- Reaches from a carriage, over the top of the arm it runs on, to the moving end of a cable carrier behind that arm.
- Datum: arm's front face x 0, backward positive; arm's centreline y 0, up.
- Carriage side face: a seat from y 86 to 103, with M5 threads at x −10 and −24, y 94.5. The carriage ends 2 mm before the arm's face.
- Arm: its top edge is at y 99, and the part slides along over it.
- Carrier flange: 98 × 44 mm, centred at x 170, y 168, with M4 screws at 85 × 32.
- Five cables leave the flange's side and run forward along the part; they need a tie and one M4 earth screw.
- Carrier and cables: about 1 kg, accelerated at up to 32 m/s² square to the part.
- One per machine, 20 a year, indoors.

The part must rise in front of the arm, cross it and end at the carrier, so it is a short upright with a long horizontal bar. It is milled from a 12 mm plate of 6061-T6.

The upright is 44 mm wide and stops 2 mm before the arm's face, level with the carriage's back. From y 111 its rear edge slopes back over the arm, 12 mm above the arm's top edge.

The bar is 44 mm high, like the flange, and has four M4 threads for it. The cables stay in front of the plate, so it needs no window. A 17 mm slot lets a tie go round the upper 13.5 mm.

The slot is also the weak section. About 32 N at 140 mm gives 4.5 N·m, or 7 N/mm² across the two remaining bars. Two M5 screws with sunk heads hold the foot.

The part in FreeCAD (millimetres):

```python
"""Y mast."""

import FreeCAD as App
import Part
from FreeCAD import Vector

PITCH = {3: 0.5, 4: 0.7, 5: 0.8, 6: 1, 8: 1.25, 10: 1.5}
TAP_DRILL = {3: 2.5, 4: 3.3, 5: 4.2, 6: 5, 8: 6.8, 10: 8.5}
CLEARANCE = {3: 3.4, 4: 4.5, 5: 5.5, 6: 6.6, 8: 9, 10: 11}
COUNTERBORE = {3: 6.5, 4: 8, 5: 10, 6: 11, 8: 15, 10: 18}
CARRIAGE_BACK = 2
CARRIAGE_BEVEL = 15
Y_CARRIAGE = dict(height=172, front=61, mast_holes=[(94.5, 10), (94.5, 24)])
ARM_Y = 615
ARM_Z = 497
ARM_TOP = 99
ARM_BOTTOM = -76
TRAY_FLOOR = 9
BAR_NOTCH = 13
END_FLANGE = (98, 44, 60)
END_HOLES = (85, 32)
LOWER_RUN = TRAY_FLOOR + END_FLANGE[1] / 2
Y_CARRIER_Y = 785
Y_LOOP_R = 100
Y_TRAY_Z = ARM_Z + ARM_BOTTOM + BAR_NOTCH
Y_LOWER_RUN = Y_TRAY_Z + LOWER_RUN
Y_UPPER_RUN = Y_LOWER_RUN + 2 * Y_LOOP_R
MAST_T = 12
MAST_SLOT = 17
MAST_SINK = 5.5
Y_MAST_KNEE = 128
Y_MAST_SLOT = (30, 105)
DOWN = Vector(0, 0, -1)
UP = Vector(0, 0, 1)


def drilled(shape, places, d, depth, way=DOWN):
    return shape.cut([Part.makeCylinder(d / 2, depth, place, way) for place in places])


def tapped(shape, places, size, depth):
    """A blind thread, drilled three pitches deeper."""
    shape = drilled(shape, places, size, depth)
    return drilled(shape, places, TAP_DRILL[size], depth + 3 * PITCH[size])


def counterbored(shape, seats, size, grip, sink):
    shape = drilled(shape, seats, CLEARANCE[size], grip, UP)
    return drilled(shape, seats, COUNTERBORE[size], sink, UP)


def span(width, middle=0):
    return middle - width / 2, middle + width / 2


def edges_near(shape, points):
    middles = [Vector(x, y, MAST_T / 2) for x, y in points]
    return [e for e in shape.Edges if any(e.CenterOfMass.distanceToPoint(m) < 0.01 for m in middles)]


def slot_face(start, end, width):
    (x1, y), (x2, _), r = start, end, width / 2
    return Part.Face(Part.Wire([
        Part.LineSegment(Vector(x1, y - r, 0), Vector(x2, y - r, 0)).toShape(),
        Part.Arc(Vector(x2, y - r, 0), Vector(x2 + r, y, 0), Vector(x2, y + r, 0)).toShape(),
        Part.LineSegment(Vector(x2, y + r, 0), Vector(x1, y + r, 0)).toShape(),
        Part.Arc(Vector(x1, y + r, 0), Vector(x1 - r, y, 0), Vector(x1, y - r, 0)).toShape(),
    ]))


def mast_holes(carriage):
    return [Vector(-z, y, 0) for y, z in carriage["mast_holes"]]


FLANGE_END_SEATS = [Vector(x, y, MAST_T)
                    for x in span(END_HOLES[0], Y_CARRIER_Y - ARM_Y)
                    for y in span(END_HOLES[1], Y_UPPER_RUN - ARM_Z)]
Y_MAST_STUDS = [Vector(-8, Y_UPPER_RUN - 24 - ARM_Z, MAST_T)]


def mast(corners, hollow_corners, slot, flange_seats, seats, lugs):
    """A slotted plate that holds a carrier's moving end; the cables pass through a window in its head, or stay in front of it."""
    outline = Part.makePolygon([Vector(x, y, 0) for x, y in corners + corners[:1]])
    plate = Part.Face(outline).extrude(Vector(0, 0, MAST_T))
    plate = plate.makeFillet(8, edges_near(plate, hollow_corners))
    plate = plate.cut(slot_face(*slot, MAST_SLOT).extrude(Vector(0, 0, MAST_T)))
    plate = drilled(plate, flange_seats, 4, MAST_T)
    plate = counterbored(plate, seats, 5, MAST_T, MAST_SINK)
    return tapped(plate, lugs, 4, 7.8)


(low, high), foot, front = span(END_FLANGE[1], Y_UPPER_RUN - ARM_Z), Y_CARRIAGE["height"] / 2, CARRIAGE_BEVEL - Y_CARRIAGE["front"]
tail, knee = Y_CARRIER_Y - ARM_Y + END_FLANGE[0] / 2, ARM_TOP + 12
hollow = [(low - knee - CARRIAGE_BACK, low), (-CARRIAGE_BACK, knee)]
corners = [(front, foot), (-CARRIAGE_BACK, foot), *hollow[::-1], (tail, low), (tail, high), (front + high - Y_MAST_KNEE, high), (front, Y_MAST_KNEE)]
slot = [(x, (low + high) / 2) for x in Y_MAST_SLOT]

result = mast(corners, hollow, slot, FLANGE_END_SEATS, mast_holes(Y_CARRIAGE), Y_MAST_STUDS)
Part.show(result)
```
